Base of a toy robot's wheel drive. Datum: axle at the robot's mid-plane; z outward, x back, y up; mm. The same part serves the left side, turned upside down.

- Shells: end walls at z 46.4–48.4, bore 62.2. At the back, at y 0, the rear shell's bore has a notch for a key: 9.2 wide at the bore, 6.1 at its floor, radius 33.1. Rear shell's bosses face forward at x 21, y ±21, z 40.
- Motor: 20.1 across, 15.1 over flats (top and bottom), nose 6.1; axis at x 18, front at z 44.1. Its cap meets the case at z 36, on two 2.6 thread-forming screws at (25, −12.3) and (11, 12.3).
- Bush: 8 across, z 37–41, on the axle; an 8 shaft collar turns just outside it.
- Gear pins: 2 across, from z 43.5, at (17.4, −10.0) and (7.5, −10.6). Gears start at z 46.7 and 50.5.
- Cover: closes at z 48.5, bore 60.1; joint faces at z 54, radius 23.5, at 30°, 150°, 270°.
- Load: 0.24 N m at the wheel, 24 N on the last mesh.
- Grease inside; 600,000 a year.

Gears this small need true centre distances more than strength. The bush's seat and both pin holes are therefore formed by the same mould core, and no screwed joint comes between them. ABS shrinks little and evenly enough for that.

Pins press into holes 0.03 mm under size, the bush into a seat 0.06 under. The second gear gets a tall post, up to z 50.4.

The floor is 1.8 thick. Its 66 mm flange lies behind the shells' end walls, while a 62 mm spigot passes through them; with the cover outside, the walls are trapped. Six small crush ribs take up the spigot's play, and a key stops it turning.

The motor sits 8.1 deep in a flat-sided pocket, so its own flats take the reaction. Two forked feet, 2 thick, lie on the rear shell's bosses.

Everything that touches the shells is symmetrical about y 0, so that one mould serves both sides.

The part in build123d (millimetres):

```python
"""Gear case."""

from math import acos, atan2, cos, degrees, dist, radians, sin, tan
from build123d import *

WALL, THIN, DRAFT, PLAY = 2, 1.6, 0.6, 0.1
CORNER_R, ROOT_R = 0.8, 0.4  # inside corners between walls, and at the roots of ribs and seats
GATE_SINK = 0.6
BIG, SMALL = 2.6, 2.2  # thread-forming screws
PILOT = {BIG: 2.15, SMALL: 1.85}  # at the mouth
CLEAR = {BIG: 2.9, SMALL: 2.5}
BOSS = {BIG: 5, SMALL: 4.4}
LUG_X, LUG_Z, LUG_Y, LUG_T, LUG_W = 40, 21, 19, 2, 8  # two lugs on each gear case are screwed to the rear shell
MODULE = 0.5
STAGES = [(10, 30), (10, 30), (12, 40)]
MOTOR_OFFSET, SECOND_ANGLE = 18, -55
MOTOR_D = 20.1
MOTOR_FLATS = 15.1
MOTOR_NOSE = 6.1
CASE_X, CASE_T, CASE_R, SPIGOT_R, COVER_X = 44.1, 1.8, 33, 31, 48.5
POCKET_X, CAP_SCREWS = 36, [(MOTOR_OFFSET + 7, -12.3), (MOTOR_OFFSET - 7, 12.3)]
COVER_SCREW_R = 23.5
COVER_JOINT_X = 54
GEAR_X = 46.7
GEAR_W = 3
PIN_D = 2
PIN_X = 43.5
SHAFT_X = 36
SHAFT_D = 4
COLLAR_X = 41.2
COLLAR_D = 8
BUSH_D = 8
INNER_BUSH_L, INNER_BUSH_X = 4, 37  # ISO 2795
CUT = Mode.SUBTRACT
KEEP = Mode.INTERSECT
SIDES = (-1, 1)
PLAN, FRONT, SIDE = Plane.XY, Plane.XZ, Plane.YZ  # FRONT's normal points to -y, which is down


def upward(face):
    return face if face.normal_at().Z > 0 else -face


def outline(corners):
    """A face through corners (x, y) or (x, y, radius)."""
    face = Face(Wire.make_polygon([c[:2] for c in corners]))
    for c in corners:
        if len(c) > 2:
            face = face.fillet_2d(c[2], [face.vertices().sort_by_distance((*c[:2], 0))[0]])
    return upward(face)


def oblong(x0, x1, y0, y1, r=0):
    return outline([(x, y, r) if r else (x, y) for x, y in ((x0, y0), (x1, y0), (x1, y1), (x0, y1))])


def grown(face, by):
    return upward(Face(face.outer_wire().offset_2d(by, kind=Kind.INTERSECTION))) if by else face


def polar(r, angle):
    return r * cos(radians(angle)), r * sin(radians(angle))


def stood(solid, plane, start, end, at=(0, 0)):
    return (solid if (end > start) == (solid.center().Z > 0) else solid.mirror(PLAN)).moved(plane.location * Pos(*at, start))


def prism(plane, face, start, end, draft=0):
    """The face, extruded along the plane's normal from start to end and narrowing by draft."""
    way = Vector(0, 0, abs(end - start))
    return stood(Solid.extrude_taper(face, way, draft) if draft else Solid.extrude(face, way), plane, start, end)


def post(plane, at, d, start, end, draft=0):
    """A boss or hole of diameter d at start, narrowing by draft toward end (widening, if negative)."""
    h = abs(end - start)
    solid = Solid.make_cone(d / 2, d / 2 - h * tan(radians(draft)), h) if draft else Solid.make_cylinder(d / 2, h)
    return stood(solid, plane, start, end, at)


def pilot(plane, at, screw, start, end):
    """The pilot hole of a thread-forming screw, with its lead-in."""
    lead = 0.4 if end > start else -0.4
    return post(plane, at, PILOT[screw], start, end, DRAFT).fuse(post(plane, at, PILOT[screw] + 0.6, start, start + lead, 45))


def turned(corners, axis=Axis.Z):
    """A solid of revolution: corners (radius, height) about z, or (x, radius) about x."""
    face = outline(corners)
    return Solid.revolve(FRONT * face if axis == Axis.Z else face, 360, axis)


def inside_corners(shape):
    """The edges at which two faces meet in a sharp inside corner."""
    first, corners = {}, ShapeList()
    for face in shape.faces():
        for edge in face.edges():
            other = first.setdefault(edge, face)
            a, b = face.normal_at(edge @ 0.5), other.normal_at(edge @ 0.5)
            if a.cross(b).dot(edge % 0.5) < -0.3:
                corners.append(edge)
    return corners


def roots(shape, *levels, axis=Axis.Z):
    """The inside corners that lie flat at these levels: where walls, ribs and bosses stand on a floor."""
    flat = lambda edge, level: all(abs((edge @ t).dot(axis.direction) - level) < 0.001 for t in (0, 0.3, 1))
    return inside_corners(shape).filter_by(lambda edge: any(flat(edge, level) for level in levels))


def spigot_key(play=0):
    return grown(outline([(SPIGOT_R - 1, -5), (CASE_R, -3), (CASE_R, 3), (SPIGOT_R - 1, 5)]), play)


CENTRES = [MODULE * (a + b) / 2 for a, b in STAGES]
MOTOR_AT = (MOTOR_OFFSET, 0)
SECOND_AT = polar(CENTRES[2], SECOND_ANGLE)
FLOOR_X = CASE_X + CASE_T
SECOND_X = GEAR_X + GEAR_W + GATE_SINK + 2 * PLAY  # its gate's stub clears the first gear
COVER_SCREWS = [polar(COVER_SCREW_R, 30 + 120 * k) for k in range(3)]


def bearing(a, b):
    return degrees(atan2(b[1] - a[1], b[0] - a[0]))


FIRST_AT = tuple(Vector(MOTOR_AT) + Vector(polar(CENTRES[0], bearing(MOTOR_AT, SECOND_AT) + degrees(acos(dist(MOTOR_AT, SECOND_AT) / 2 / CENTRES[0])))))[:2]


def motor_section(more=0, at=MOTOR_AT):
    with BuildSketch() as section:
        with Locations(at):
            Circle(MOTOR_D / 2 + more)
            Rectangle(40, MOTOR_FLATS + 2 * more, mode=KEEP)
    return upward(section.face())


def case_pockets():
    """What is sunk into the gear case from the gears' side, below its floor."""
    r, cup, hole, floor = BUSH_D / 2, COLLAR_D / 2 + 0.7, SHAFT_D / 2 + 0.4, INNER_BUSH_X + INNER_BUSH_L - 0.4
    seat = turned([(0, SHAFT_X - 0.5), (hole, SHAFT_X - 0.5), (hole + 0.05, INNER_BUSH_X), (r - 0.03, INNER_BUSH_X), (r - 0.03, floor - 0.8), (r + 0.3, floor),
                   (cup - 0.1, floor), (cup, FLOOR_X), (0, FLOOR_X)])
    lead = post(PLAN, SECOND_AT, PIN_D + 0.04, GEAR_X - PLAY, SECOND_X, -DRAFT)  # through the second gear's tall post
    return [seat, *(post(PLAN, at, PIN_D - 0.03, GEAR_X, PIN_X) for at in (FIRST_AT, SECOND_AT)), lead]


def case_lug(at):
    """A fork that stands in from the floor and lies on a boss of the rear shell."""
    slot = outline([(at - CLEAR[BIG] / 2, LUG_X + CLEAR[BIG] / 2, 1.3), (at + CLEAR[BIG] / 2, LUG_X + CLEAR[BIG] / 2, 1.3), (at + CLEAR[BIG] / 2 + PLAY, LUG_X - 4), (at - CLEAR[BIG] / 2 - PLAY, LUG_X - 4)])
    fork = outline([(at - LUG_W / 2, CASE_X), (at + LUG_W / 2, CASE_X), (at + LUG_W / 2 - 0.2, LUG_X - 2.8, 1), (at - LUG_W / 2 + 0.2, LUG_X - 2.8, 1)]) - slot
    faces = prism(PLAN, oblong(LUG_Y - 0.02, LUG_Y + LUG_T + 0.02, at - LUG_W, at + LUG_W), CASE_X, LUG_X - 3, DRAFT)
    return prism(SIDE, upward(fork.face()), 0, CASE_R) & faces


def motor_wall():
    """What stands round the motor's pocket, with the bosses of its cap and a web to the bush's boss."""
    with BuildPart() as wall:
        with BuildSketch(PLAN.offset(CASE_X)) as plan:
            add([motor_section(THIN + 0.15), oblong(3, MOTOR_OFFSET, -3, 3)])
            add([oblong(x - 2.2, x + 2.2, *sorted((y, y / 2))) for x, y in CAP_SCREWS])
            with Locations(*CAP_SCREWS):
                Circle(BOSS[BIG] / 2 + 0.3)
            fillet(plan.vertices(), CORNER_R)
        extrude(amount=POCKET_X - CASE_X)
        draft(wall.faces().sort_by(Axis.Z)[1:-1], Plane((0, 0, CASE_X), z_dir=(0, 0, -1)), DRAFT)
    return wall.part


inner, grip = SPIGOT_R - WALL, SPIGOT_R + PLAY + 0.02
crush_rib = prism(PLAN, outline([(SPIGOT_R - 0.5, -1.6), (grip, -0.6), (grip, 0.6), (SPIGOT_R - 0.5, 1.6)]), FLOOR_X, COVER_X - 0.2)  # the shells close on these
with BuildPart() as case:
    add(turned([(0, CASE_X), (CASE_R, CASE_X), (CASE_R, FLOOR_X), (SPIGOT_R, FLOOR_X), (SPIGOT_R - 0.04, COVER_X), (inner + 1, COVER_X),
                (inner + 0.98, COVER_X + 1), (inner + 0.8, COVER_X + 1.3), (inner + 0.05, COVER_X + 1.3), (inner, FLOOR_X, CORNER_R), (0, FLOOR_X)]))
    add(prism(PLAN, spigot_key(), FLOOR_X, COVER_X - 0.2, DRAFT))
    add([Rot(0, 0, angle) * crush_rib for angle in (-135, -60, -30, 30, 60, 135)])
    add(post(PLAN, (0, 0), COLLAR_D + 4.6, CASE_X, COLLAR_X - 2, DRAFT))
    add(post(PLAN, (0, 0), BUSH_D + 3.2, COLLAR_X - 2, SHAFT_X - 0.5, DRAFT))
    add(motor_wall())
    add([post(PLAN, at, BOSS[BIG] + 0.2, FLOOR_X, COVER_JOINT_X, DRAFT) for at in COVER_SCREWS])
    fillet(roots(case.part, FLOOR_X).filter_by(lambda e: e.is_closed), CORNER_R)
    fillet(roots(case.part, CASE_X), ROOT_R)
    add([case_lug(way * LUG_Z) for way in SIDES])
    fillet(roots(case.part, CASE_X).filter_by(Axis.Y), ROOT_R)
    for at in (FIRST_AT, SECOND_AT):
        add([post(PLAN, at, 4.6, CASE_X, PIN_X - 1.3), post(PLAN, at, 4.2, FLOOR_X, GEAR_X - PLAY)])
    add(post(PLAN, SECOND_AT, 4, GEAR_X - PLAY, SECOND_X - PLAY, DRAFT))
    pocket = prism(PLAN, motor_section(0.14), POCKET_X, CASE_X, DRAFT)
    add(pocket.fillet(CORNER_R, pocket.edges().group_by(Axis.Z)[-1]), mode=CUT)
    add(post(PLAN, MOTOR_AT, MOTOR_NOSE + PLAY, CASE_X, FLOOR_X), mode=CUT)
    add(case_pockets(), mode=CUT)
    add([pilot(PLAN, at, BIG, POCKET_X, CASE_X) for at in CAP_SCREWS], mode=CUT)
    add([pilot(PLAN, at, BIG, COVER_JOINT_X, FLOOR_X) for at in COVER_SCREWS], mode=CUT)

result = case.part
```
